- Holds an encoder's circuit board at the right height over its glass disc.
- Datum: the machined seat on the motor's rear bracket, and the shaft axis. Heights run rearward.
- Seat: in a 48 mm recess, with three M2 threads at R19, 120° apart.
- Board: 44.4 mm across, with holes over those threads. One set of screws holds board and carrier.
- Glass disc: 26 mm across, its face at 4.05 mm. The sensor hangs 0.9 mm under the board and needs 1.7 mm of air to the disc.
- Also inside: a bearing clamp reaching R20.2 at three places midway between the screws, up to 1.65 mm high, with screw heads at R16.8 up to 4.15 mm. Between these its sides lie at R15.
- Surroundings up to 95 °C, still air, vibration from the machine.
- Quantity: 20,000 a year.

The height is the size that counts: 4.05 + 1.7 + 0.9 = 6.65 mm from seat to board. I mould the part in PPS with 40 % glass, which keeps its size at 95 °C.

It is a ring with a wall of 1.4 mm at the top. Inside it measures R20.7 at the foot, which passes the clamp's ears with about 0.5 mm. Three bosses, 5 mm across at the top, stand on the screw circle where the clamp is narrow, and carry the screw force straight from the board to the seat. Their 2.6 mm holes pass the M2 screws.

A foot rim, 47.6 mm across and 1.4 mm thick, locates the ring in the recess with 0.2 mm a side. Above it the wall tapers by 1.3° outside and 1° inside, so the part leaves a simple two-part mould without slides.

CAD program (CadQuery, mm):

```python
"""Encoder carrier."""

from math import cos, radians, sin, tan
import cadquery as cq

RIB_ANGLE = 15
CARRIER_D, CARRIER_PILOT, CARRIER_H, CARRIER_WALL, CARRIER_AT, CARRIER_BOSS = 44.4, 48, 6.65, 1.4, 19, 5
CARRIER_PLAY, CARRIER_HOLE = 0.4, 2.6
PLASTIC_DRAFT = 1


def turned(point, angle):
    """A point of the XY plane, turned about the axis."""
    c, s = cos(radians(angle)), sin(radians(angle))
    return point[0] * c - point[1] * s, point[0] * s + point[1] * c


def around(radius, count, start=0):
    return [turned((radius, 0), start + 360 * k / count) for k in range(count)]


def slope(depth, angle):
    return depth * tan(radians(angle))


CARRIER_SCREWS = around(CARRIER_AT, 3, RIB_ANGLE)

r, pilot, lean = CARRIER_D / 2, (CARRIER_PILOT - CARRIER_PLAY) / 2, slope(CARRIER_H, PLASTIC_DRAFT)
bosses = (
    cq.Workplane("XY")
    .pushPoints(CARRIER_SCREWS)
    .circle(CARRIER_BOSS / 2 + lean)
    .extrude(CARRIER_H, taper=PLASTIC_DRAFT)
)
carrier = (
    cq.Workplane("XZ")
    .polyline([
        (r - CARRIER_WALL - lean, 0),
        (pilot - 0.3, 0),
        (pilot, 0.3),
        (pilot, CARRIER_WALL),
        (r + lean, CARRIER_WALL),
        (r, CARRIER_H),
        (r - CARRIER_WALL, CARRIER_H),
    ])
    .close()
    .revolve(360, (0, 0, 0), (0, 1, 0))
    .union(bosses)
    .copyWorkplane(cq.Workplane("XY", origin=(0, 0, CARRIER_H)))
    .pushPoints(CARRIER_SCREWS)
    .hole(CARRIER_HOLE)
)

result = carrier
```
